- A hand pushes this piece through a side wall to bring a rubber roller onto the edge of a glass sandwich; pulled back, it frees the glass.
- Datum: the wall's inner face, x = 0, positive toward the glass. The wall is 19 mm thick.
- Its opening is 75.3 high × 12.15 mm with round ends.
- A recess in the wall's inner face, 35 high × 15 mm and 13.5 deep, overlaps the opening and takes the withdrawn roller. It is centred on the opening's height, 2.75 mm behind its centre plane.
- Glass edge at x 12; glass front 8 mm behind the opening's centre plane.
- Roller: 13.3 mm diameter, 28 long, on a 30 mm core and a 3 × 45 mm upright axle. When clamped its axis is at x 19, 2.75 mm behind the centre plane.
- Two M3 screws cross the opening at x −9.5, 28.5 mm above and below centre. They must stop the travel both ways.
- Roller load up to 140 N, away from the glass.
- Near 3 kV and buffer; greased.
- 800 a year.

The piece slides closely, carries 140 N on an overhang and must insulate. PVC does this, milled to 75 × 12 mm with round ends and 50 mm long.

Two slots, 28.2 mm long, run over the 3 mm screws and give 25 mm of travel. Drawn out, the inner end stands 6.5 mm clear of the glass edge. The slots are 4.5 mm wide, so the opening guides the slider and the screws only stop it.

The roller sits in a pocket 16 × 30.6 mm and 10.5 deep, and stands 3.4 mm out of the back. Its axle lies in a notch open toward the glass, 3.05 mm wide, so the load seats it and a worn sleeve can be changed.

Bending is greatest at the wall's face, 19 mm from the roller: 140 × 19 = 2,660 N mm. On the slotted section, with a modulus of about 1,470 mm³, that is 1.8 MPa, which is little for PVC.

The part in build123d (millimetres):

```python
"""Slider.

x runs from its inner end, away from the glass; clamped, that end is 30.5 inside the wall's inner face.
y = 0 is the middle of its thickness, with +y toward the glass, and z = 0 the middle of its height.
INNER, MIDDLE and SLIDER_X are measured from the stand's centre, SLIDER_Y and ROLLER_Y from the back of the glass.
"""

from build123d import *

SLAB = 19
INNER = 195  # from the stand's centre to the wall's inner face
MIDDLE = INNER + SLAB / 2
PLAY = 0.3  # at each end of the roller's core, in its pocket
PIN_D = 3
SLIDER_L = 50
SLIDER_H = 75
SLIDER_T = 12
SLIDER_X = 164.5
SLIDER_Y = -18
STROKE, SLOT_W, SLOT_Z = 25, 4.5, 28.5
SLOT_X = MIDDLE - SLIDER_X - STROKE / 2
SANDWICH = 10  # two 4.8 glass plates, 366 wide, and 0.4 spacers
SQUEEZE = 1.4  # a roller presses with 80 N, and with 25 to 135 N on sandwiches of 9.4 to 10.4
ROLLER_X = 11.5
CORE_L = 30
AXLE_D = 3
AXLE_L = 45
ROLLER_D = 13.3  # the sleeve as stretched on its core
ROLLER_Y = -(SANDWICH - SQUEEZE + ROLLER_D / 2)
NEST_W, NEST_L, NEST_R, NEST_DEEP = 16, CORE_L + 2 * PLAY, 2.5, 10.5


def pad(u0, u1, v0, v1, r=0):
    with BuildSketch(mode=Mode.PRIVATE) as s:
        with Locations(((u0 + u1) / 2, (v0 + v1) / 2)):
            Rectangle(abs(u1 - u0), abs(v1 - v0))
        if r:
            fillet(s.vertices(), r)
    return s.sketch


def slot(u, v, length, width, angle=0):
    with BuildSketch(mode=Mode.PRIVATE) as s:
        with Locations((u, v)):
            SlotOverall(length, width, rotation=angle)
    return s.sketch


SLOTS = [slot(SLOT_X, z, STROKE + PIN_D + 0.2, SLOT_W) for z in (-SLOT_Z, SLOT_Z)]
NEST = pad(ROLLER_X - NEST_W / 2, ROLLER_X + NEST_W / 2, -NEST_L / 2, NEST_L / 2, NEST_R)
AXLE_SEAT = slot(ROLLER_X, 0, AXLE_L + AXLE_D, AXLE_D + 0.05, 90)
AXLE_DEEP = SLIDER_Y + SLIDER_T / 2 - ROLLER_Y + AXLE_D / 2

back = Plane.XZ.offset(-SLIDER_T / 2)
with BuildPart() as p:
    with BuildSketch(Plane.YZ):
        SlotOverall(SLIDER_H, SLIDER_T, rotation=90)
    extrude(amount=SLIDER_L)
    for outlines, depth in ((SLOTS, SLIDER_T), (NEST, NEST_DEEP), (AXLE_SEAT, AXLE_DEEP)):
        with BuildSketch(back):
            add(outlines)
        extrude(amount=depth, mode=Mode.SUBTRACT)

result = p.part
```
